- Lower half of a round housing for a drone's satellite receiver and compass, in full sun on a mast.
- Datum: housing axis and underside, x ahead.
- Mast: ends in a disc 15 mm across. A hole in it, 2 mm wide and 1.5 mm deep, lies 4.5 mm ahead of the axis and sets the heading.
- Circuit board: 45.8 mm across, 1.2 mm thick, components on its underside. A slot 1.5 mm wide runs 2.8 mm in from its rear edge; the compass heading depends on it.
- Dome: 50 mm outside, meeting this half at z 8.5. Inside its rim is a step 1.2 mm high, 48.1 mm across at the seam and 48 mm at its top.
- A 3 mm round lead leaves straight ahead, centred at z 7.2.
- 10,000 a year; the mould has no slides.

Sun decides the plastic: ASA keeps its strength and colour outdoors where ABS fades. The shell is moulded and opens along its axis.

Heading passes through two features. A recess 15.2 mm across and 0.5 mm deep centres the mast's disc, and a tapered peg, 1.2 mm long, enters its hole. At the rear, a rib, 1.4 mm wide at its foot and 1.3 mm at the board, stands in the board's slot and rises past the board's top, so the board cannot go in turned.

Six short ribs round the wall carry the board at z 4.5. The floor is 1.5 mm thick, or 1 mm over the recess, which leaves 3 mm for components.

A lip 1 mm high fits inside the dome's step with about 0.05 mm to spare all round, so the halves centre themselves for gluing.

The lead leaves through a notch open at the seam, 3.2 mm wide at its sill. Its sides lean 4 degrees, since mould steel shuts against them, and this replaces a slide.

CAD program (CadQuery, mm):

```python
"""Puck bottom."""

import math
import cadquery as cq

SHUT_DRAFT = 4  # degrees; of edges along which a mould's halves shut on each other
PUCK_D = 50
PUCK_SEAM = 8.5
PUCK_WALL = 1.5
PUCK_BOARD = (45.8, 1.2)
PUCK_BOARD_Z = 4.5
PUCK_NOTCH = (3.2, 3.4)  # for the lead: its width at the sill, and its depth below the seam
PUCK_KEY = (1.4, 2.5)  # width and depth of the rib that stands in the board's notch
PUCK_RECESS, PEG_D, PEG_L, PEG_R = 0.5, 2, 1.5, 4.5  # the mast's head lies in a recess and is clocked by a peg
MAST_HEAD = (15, 2, 12)
SHUT_SLOPE = math.tan(math.radians(SHUT_DRAFT))


def oblong(width, height, radius, x, z):
    """A rectangle with rounded corners, centred on (x, 0) at height z."""
    sketch = cq.Sketch().rect(width, height)
    if radius:
        sketch = sketch.vertices().fillet(radius).reset()
    return sketch.moved(cq.Location(cq.Vector(x, 0, z)))


def tapered(*sketches):
    return cq.Workplane("XY").placeSketch(*sketches).loft(ruled=True)


def puck_notch():
    """For the lead; the steel that forms it leans on all four sides."""
    (width, depth), length = PUCK_NOTCH, 2 * PUCK_WALL
    return tapered(*(
        oblong(length + 2 * SHUT_SLOPE * rise, width + 2 * SHUT_SLOPE * rise, 0, (PUCK_D - length) / 2, PUCK_SEAM - depth + rise)
        for rise in (0, depth + 2)
    ))


r, wall, seat, (key_w, key_deep) = PUCK_D / 2, PUCK_WALL, MAST_HEAD[0] / 2 + 0.1, PUCK_KEY
bottom = (
    cq.Workplane("XZ")
    .polyline([
        (0, PUCK_RECESS), (seat, PUCK_RECESS), (seat + 0.3, 0), (r - 1, 0), (r - 0.2, 0.8), (r, PUCK_SEAM),
        (r - wall + 0.5, PUCK_SEAM), (r - wall + 0.45, PUCK_SEAM + 1), (r - wall - 0.4, PUCK_SEAM + 1),
        (r - wall - 0.5, wall + 0.6), (r - wall - 1.1, wall), (0, wall),
    ])
    .close()
    .revolve(360, (0, 0, 0), (0, 1, 0))
)

# ribs under the board
rib = tapered(*(oblong(w, t, 0.2, r - wall - 2, z) for w, t, z in ((4.2, 1.2, wall - 0.3), (4, 1, PUCK_BOARD_Z))))
for angle in range(30, 360, 60):
    bottom = bottom.union(rib.rotate((0, 0, 0), (0, 0, 1), angle))

key_in, key_out = PUCK_BOARD[0] / 2 - key_deep, r - wall + 0.1
key = tapered(*(
    oblong(key_out - key_in - less, key_w - less, 0.5, -(key_in + key_out) / 2, z)
    for z, less in ((wall - 0.3, 0), (PUCK_SEAM - 2, 0.15))
))

peg_l = PEG_L - 0.3
peg = cq.Workplane(obj=cq.Solid.makeCone(PEG_D / 2 - 0.15, PEG_D / 2 - 0.05, peg_l, cq.Vector(PEG_R, 0, PUCK_RECESS - peg_l), cq.Vector(0, 0, 1)))

result = bottom.union(key).union(peg).cut(puck_notch())
```
